Design the anticlockwise propeller, seen from above, of a five-inch racing quadcopter. Pilots break many, so it must be cheap and tough.
- It sits on a flat seat 12.4 mm across, over an M5 stud with a 0.4 mm radius at its root.
- The stud stands 14 mm above the seat; its thread starts 6 mm up. The nut above is 6.8 mm tall, with a flange 11.4 mm across.
- The next rotor's axis is 150 mm away, with a propeller of the same size. Keep 15 mm between the discs.
- Worst case: 15.7 N of thrust and 0.147 N m at 30,000 rpm.
- 4,000 a year, plus spares.

Cheap and tough in these numbers means moulded polycarbonate. Three blades sweep 124.7 mm, which leaves 25 mm to the next disc. The blade angle is 22.5 degrees at 47 mm radius, a pitch of 122 mm a turn.

The root decides the thickness. By a rough sum, a blade of 1.3 g pulls with about 380 N at full speed, or 15 MPa on 26 mm², and its share of thrust adds 5.2 x 34 / 10 = 18 MPa. The total of 33 MPa is about half of yield. Measured upright, blades thin from 2.8 mm at the hub to 1.3 mm at the tip, with edges of at least 0.8 mm outboard so that the mould fills. Square to the blade, the thinnest edges are about 0.7 mm. A 0.7 mm fillet eases the root.

The hub is 7 mm high, so the nut meets full thread and stays within the stud. Three pockets from below lighten it. They are centred between the blades, but their ends reach behind the edges of the roots. The middle 5 mm of each root stands on a solid web 7 mm high, which could bear the blade alone: 380 / 35 + 5.2 x 38 / 41 = 16 MPa. The bore is 5.05 mm at the top, drafted, and flares at the seat to clear the stud's radius.

The part in build123d (millimetres):

```python
"""Propeller CCW."""

from functools import cache
from math import hypot, radians, tan
from build123d import *

HUB_D, HUB_H, HUB_BORE, HUB_DRAFT, BORE_DRAFT, BORE_LEAD, BLADES, ROOT_FILLET = 13.5, 7, 5.05, 1.5, 0.6, 0.4, 3, 0.7
HUB_POCKET = (4.6, 1.5, 30, 5)  # radius, width, arc, depth; centred between the blades, which leaves a solid web 5 wide behind the middle of each root
CAMBER = 0.04
FULLNESS = {0: 0, 0.04: 0.5, 0.12: 0.85, 0.35: 1, 0.65: 0.9, 0.88: 0.72, 0.96: 0.45, 1: 0}  # share of the chord: share of the thickness
BLADE = [  # radius, leading edge, trailing edge, height of the leading edge, blade angle, thickness measured upright, and that of the edges, which must fill
    (3, 4.7, -4.7, 5, 17, 3, 1.9), (6, 4.8, -5.1, 5.2, 19, 2.8, 1.6), (9, 4.9, -6.2, 5.5, 21.5, 2.4, 1.2), (14, 4.9, -8.6, 6, 23.5, 2, 0.9), (19, 5, -10.5, 6.4, 24, 1.75, 0.8),
    (24, 5.2, -11, 6.6, 24, 1.6, 0.8), (30, 5.4, -10.3, 6.6, 24, 1.5, 0.8), (36, 5.5, -9.3, 6.5, 24, 1.4, 0.8), (42, 5.4, -8.2, 6.4, 23.5, 1.35, 0.8),
    (47, 5.2, -7.4, 6.3, 22.5, 1.35, 0.8), (52, 4.7, -6.7, 6.1, 20.5, 1.3, 0.8), (55.5, 3.6, -6.3, 5.7, 19.5, 1.3, 0.8), (58, 1.7, -6.3, 5.1, 18.5, 1.3, 0.8),
    (60, -0.7, -6.4, 4.3, 18, 1.3, 0.8), (61.3, -3, -6.5, 3.6, 17.5, 1.3, 0.8), (62, -4.9, -6.6, 3, 17, 1.3, 0.8)]
BASE = (Align.CENTER, Align.CENTER, Align.MIN)


def section(*points):
    """Half section (radius, height) of a round piece."""
    return Face(Wire.make_polygon([(r, 0, z) for r, z in points]))


def blade_line(row, side):
    """Points across the blade from the leading edge: side 1 is its back, -1 its face, 0 the camber line."""
    x, lead, trail, high, angle, thick, edge = row
    chord = lead - trail
    return [Vector(x, lead - s * chord, high - chord * (s * tan(radians(angle)) - 4 * CAMBER * s * (1 - s)) + side * (edge + (thick - edge) * f) / 2) for s, f in FULLNESS.items()]


def blade_spline(row, side):
    return Edge.make_spline(blade_line(row, side), parameters=list(FULLNESS))


def blade_section(row):
    back, face = blade_spline(row, 1), blade_spline(row, -1)
    return Wire([back, Edge.make_line(back @ 1, face @ 1), face, Edge.make_line(face @ 0, back @ 0)])


@cache
def make_propeller_ccw():
    blade = Solid.make_loft([blade_section(row) for row in BLADE])
    lean, (radius, width, arc, depth) = HUB_H / 2 * tan(radians(HUB_DRAFT)), HUB_POCKET
    with BuildPart() as prop:
        revolve(section((0, 0), (HUB_D / 2 - lean, 0), (HUB_D / 2, HUB_H / 2), (HUB_D / 2 - lean, HUB_H), (0, HUB_H)))
        with PolarLocations(0, BLADES):
            add(blade)
        fillet([e for e in prop.edges().filter_by(GeomType.BSPLINE) if hypot(*tuple(e @ 0.5)[:2]) < HUB_D / 2 + 0.05], ROOT_FILLET)
        with BuildSketch():
            with PolarLocations(0, BLADES, start_angle=180 / BLADES):
                SlotArc(Edge.make_circle(radius, start_angle=-arc / 2, end_angle=arc / 2), width)
        extrude(amount=depth, dir=(0, 0, 1), taper=HUB_DRAFT, mode=Mode.SUBTRACT)
        Cone(HUB_BORE / 2 + HUB_H * tan(radians(BORE_DRAFT)), HUB_BORE / 2, HUB_H, align=BASE, mode=Mode.SUBTRACT)
        Cone(HUB_BORE / 2 + BORE_LEAD + 0.1, HUB_BORE / 2, BORE_LEAD + 0.1, align=BASE, mode=Mode.SUBTRACT)  # clears the radius at the stud's root
    return prop.part


result = make_propeller_ccw()
```
